In a prosthetic finger, this piece is the hinge inside the outer segment, and the lever by which a link curls it. Datum is the hinge pin; Z runs to the fingertip, Y to the back.

- Hinge: 3 mm m6 pin, fixed in this piece. It lies between two bush flanges 4.2 mm apart.
- Link: 1.2 mm thick, in the mid-plane, on a 2.01 mm pin at Y -2.2, Z 3.9. It comes from the knuckle side and bows round the front of the hinge pin as the finger curls through up to 100°.
- Fingertip core: slides on from the tip and is held by a 2.01 mm cross pin at Y 2.7, Z 16. It has room for at most 5 mm of depth there.
- Worst loads, backward on the fingertip: 61 N at Z 31 in the shortest finger, when the link pulls with 800 N; 52 N at Z 39 in the longest.
- Exposed to sweat and dust.
- 800 a year, one for each of four fingers.

With 800 N on a 2 mm pin and only 4.2 mm of width, this has to be steel. I mill it from 420 stainless that comes hardened and tempered, with a yield of 600 MPa, so nothing warps after cutting. Profile, slot and pin seats come from one side, and the carrier is then faced off at 4 mm.

A 1.7 mm slot leaves the link 0.25 mm on each side and makes two cheeks of 1.15 mm. The link's eye has 1 mm of wall, so each cheek carries 400 / (2 x 1 x 1.15) = 174 MPa. The slot runs on past the hinge pin to let the link through, and leaves a 1.4 mm web behind the pin.

Above the slot, the tang is 3.8 by 4 mm. At its foot, 28 mm below the longest finger's load, it bears 52 x 28 / 9.6 = 152 MPa. A 1.6 mm hollow, cut by the milling tool, eases that corner.

The model, in build123d:

```python
"""Fork."""

import math
from build123d import *

MIDDLE_POSE = 31
FORK_W, FORK_R, FORK_SLOT = 4, 3.8, 1.7
TANG_AT = (2.7, 16)
TANG_R = 1.9
FORK_FLOOR = (2.3, 21)  # distance and direction of the floor of its slot
FORK_PIN = (4.5, 150)
EYE_R = 2
JOINT_PIN = 3
LINK_PIN = 2.01
PRESS, LEAD_IN = 0.01, 0.3  # the 2.01 pins' seats are reamed so much under size, the hinge pin's twice as much; each is chamfered at one end
JOINT_SEAT = JOINT_PIN - 2 * PRESS
LINK_SEAT = LINK_PIN - PRESS
CORNER = 1.6  # inside radius of milled pieces


def polar(radius, degrees):
    return radius * math.cos(math.radians(degrees)), radius * math.sin(math.radians(degrees))


def box(x, y, z):
    """A block between pairs of coordinates; one number is a width about zero."""
    spans = [sorted(v) if isinstance(v, tuple) else (-v / 2, v / 2) for v in (x, y, z)]
    return Solid.make_box(*(b - a for a, b in spans), Plane(origin=tuple(a for a, _ in spans)))


def seat(d, start, end, both=False):
    """A bore with a lead-in at its start, or at both ends."""
    way, mouth = Vector(end) - Vector(start), d + 2 * LEAD_IN
    far = [(d, way.length - LEAD_IN), (mouth, way.length)] if both else [(d, way.length)]
    return Plane(origin=start, z_dir=way) * Solid.revolve(half_section((0, 0), (mouth, 0), (d, LEAD_IN), *far, (0, way.length)), 360, Axis.Z)


def outline(*corners):
    """The face inside a band laid anticlockwise round (u, v, radius); a negative radius is hollow, none is sharp."""
    corners = [(Vector(c[0], c[1]), c[2] if len(c) > 2 else 0) for c in corners]
    lines = []
    for (a, ra), (b, rb) in zip(corners, corners[1:] + corners[:1]):
        heading = math.atan2((b - a).Y, (b - a).X) + math.asin((ra - rb) / (b - a).length)
        out = Vector(math.sin(heading), -math.cos(heading))
        lines.append((a + out * ra, b + out * rb))
    edges = []
    for (a, b), (c, _) in zip(lines, lines[1:] + lines[:1]):
        edges.append(Edge.make_line(a, b))
        if (c - b).length > 1e-6:
            edges.append(Edge.make_tangent_arc(b, b - a, c))
    return Face(Wire(edges))


def half_section(*points):
    """The face that is revolved about Z, from (diameter, z) points."""
    return Face(Wire.make_polygon([(d / 2, 0, z) for d, z in points]))


FORK_EYE = polar(FORK_PIN[0], FORK_PIN[1] - MIDDLE_POSE)

with BuildPart() as fork:
    with BuildSketch(Plane.YZ):
        add(outline((0, 0, FORK_R), (TANG_AT[0] + TANG_R - 1, 3, 1), (*TANG_AT, TANG_R), (TANG_AT[0] - TANG_R - CORNER, 10.9, -CORNER), (-2.6, 8.6, 0.6),
                    (*FORK_EYE, EYE_R)))
    extrude(amount=FORK_W / 2, both=True)
    for d, place in ((JOINT_SEAT, (0, 0)), (LINK_SEAT, FORK_EYE), (LINK_SEAT, TANG_AT)):
        add(seat(d, (-FORK_W / 2, *place), (FORK_W / 2, *place)), mode=Mode.SUBTRACT)
    with Locations(Rot(FORK_FLOOR[1], 0, 0)):
        add(box(FORK_SLOT, (-10, FORK_FLOOR[0]), 30), mode=Mode.SUBTRACT)

result = fork.part
```
